Two side plates of 2 mm steel form the frame of a bench-top welding positioner, and this part holds them apart and parallel at one point; each machine has two, so 1,200 are needed a year. Measured from the inner face of one plate, where it is pressed inward to meet this part, the other plate's inner face is 201 mm away. Each plate offers a pressed flat 18.5 mm across with a 9 mm hole at its centre, reached from outside. Allow 800 N along the part, push or pull, as if the heaviest work's weight shoved the frame sideways, in a dry workshop with grinding dust.

Only the length and the two end faces matter here, so bright bar is sawn, faced to 201 mm and tapped; the outside needs no turning. Free-cutting steel suits the two deep threads.

The bar is 17 mm, which stays inside the 18.5 mm flat with 0.7 mm to spare all round, so the flat backs the whole end. With its 0.5 mm chamfer, the end bears on a ring from 9 to 16 mm, about 137 mm².

Each end has an M8 thread 17 mm deep, the size that the 9 mm hole passes. An M8 × 16 bolt through the 2 mm plate enters 14 mm and cannot bottom. A pull of 800 N on the bolt's 36.6 mm² is 22 MPa, so the thread is sized by the hole and not by the load.

CAD program (OpenSCAD, mm):

```openscad
// Tie rod. z runs along it from the middle of its length, so the plates' inner faces lie at z = -100.5 and 100.5.

$fn = 96;

PITCH = 1.25;
TAP_DRILL = 6.8;
TIE_TAP = [8, 17];
HALF = 107;
PLATE_T = 2;
TIE_D = 17;
DIMPLE_DEPTH = 4.5;
TIE_Y = HALF - DIMPLE_DEPTH - PLATE_T;
edge = 0.5;
eps = 0.01;

function drill_depth(depth) = depth + 2.5 * PITCH;

// A turned piece from z = -end to end; outer corners are chamfered.
module turned(d, end) {
    r = d / 2;
    rotate_extrude()
        polygon([
            [0, -end], [r - edge, -end], [r, -end + edge],
            [r, end - edge], [r - edge, end], [0, end]
        ]);
}

// Cutter for a blind tapped hole, going down from z = 0.
module tapped(d, depth) {
    core = TAP_DRILL / 2;
    bottom = -drill_depth(depth);
    rotate_extrude()
        polygon([
            [0, eps], [0, bottom - core * tan(20)], [core, bottom],
            [core, -depth], [d / 2, -depth], [d / 2, eps]
        ]);
}

difference() {
    turned(TIE_D, TIE_Y);
    for (turn = [0, 180])
        rotate([turn, 0, 0])
            translate([0, 0, TIE_Y])
                tapped(TIE_TAP[0], TIE_TAP[1]);
}
```
